A standing axle for the front wheel of a rubber track, 120 a year.

Measure from the wheel's middle. Two 6204 bearings, 20 bore and 14 wide, sit with their inner sides 20 mm out. Outside each is a hardened sleeve of 20 bore and 12 length, on which a shaft seal runs. The axle hangs between two fork cheeks whose inner faces are 48 out. Loose shims of about 2 mm a side must fit between cheek and axle, because the frame is not machined.

An M12 bolt comes in from each end and reaches to 30.5 from the middle. It clamps frame, cheek, shims and axle together.

With the brake on, the belt can load the wheel with 12.7 kN, half on each bearing. The wheel runs in mud and water, so the exposed ends must not rust.

The ends follow from the stack: 20 to the bearing, 14 for it and 12 for the sleeve make 46 a side. The axle is thus 92 long and leaves the 2 mm for shims.

Between the bearings it steps up to 25. The two shoulders, 40 apart, locate the inner rings without spacers.

For strength I take the ends as simply supported. Each bearing's 6.35 kN acts 19 in from the end and gives 121 kN mm. The weakest section is the 20 seat with the M12 thread inside it, at about 177 MPa, which C45 carries without heat treatment.

The bolts engage 15.5 mm. I tap 26 deep, so a thinner shim pack never bottoms a bolt.

Everything is round, so it is turned from bar, tapped from both ends and zinc plated.

CAD program (build123d, mm):

```python
"""Idler axle."""

from build123d import *

ROLLER_W = 104
BEAM_GAP = 116
FORK_T = 8
SHIM_T = 2
ROLLER_SPAN = BEAM_GAP - 2 * SHIM_T
FORK_GAP = ROLLER_SPAN - 2 * FORK_T
IDLER_SPAN = FORK_GAP - 2 * SHIM_T
WHEEL_BEARING = (20, 47, 14)
SEAL_W = 7


def turned(*points):
    """A half section of (radius, z), revolved about z."""
    with BuildPart() as part:
        with BuildSketch(Plane.XZ):
            with BuildLine():
                Polyline(*points, close=True)
            make_face()
        revolve(axis=Axis.Z)
    return part.part


PITCH = {3: 0.5, 4: 0.7, 6: 1, 8: 1.25, 10: 1.5, 12: 1.75, 16: 2, 20: 2.5}
TAP_DRILL = {6: 5, 8: 6.8, 10: 8.5, 12: 10.2, 16: 14, 20: 17.5}


def tapped(size, depth, at, way):
    """A blind tapped hole that starts at a point: thread, tap drill and drill point."""
    core, deep = TAP_DRILL[size] / 2, depth + 3 * PITCH[size]
    return turned((0, 0), (size / 2, 0), (size / 2, depth), (core, depth), (core, deep), (0, deep + 0.6 * core)).moved(Plane(at, z_dir=way).location)


def seat_of(span):
    """Where the bearings of an axle of that length stand."""
    return (span - ROLLER_SPAN + ROLLER_W) / 2 - SEAL_W - WHEEL_BEARING[2] - 1


span = IDLER_SPAN

r, shoulder = WHEEL_BEARING[0] / 2, seat_of(span)
top = [(r + 2.5, shoulder), (r, shoulder), (r, span / 2 - 0.6), (r - 0.6, span / 2), (0, span / 2)]
with BuildPart() as part:
    add(turned(*[(x, -z) for x, z in top[::-1]], *top))
    add([tapped(12, 26, (0, 0, s * span / 2), (0, 0, -s)) for s in (1, -1)], mode=Mode.SUBTRACT)

result = part.part
```
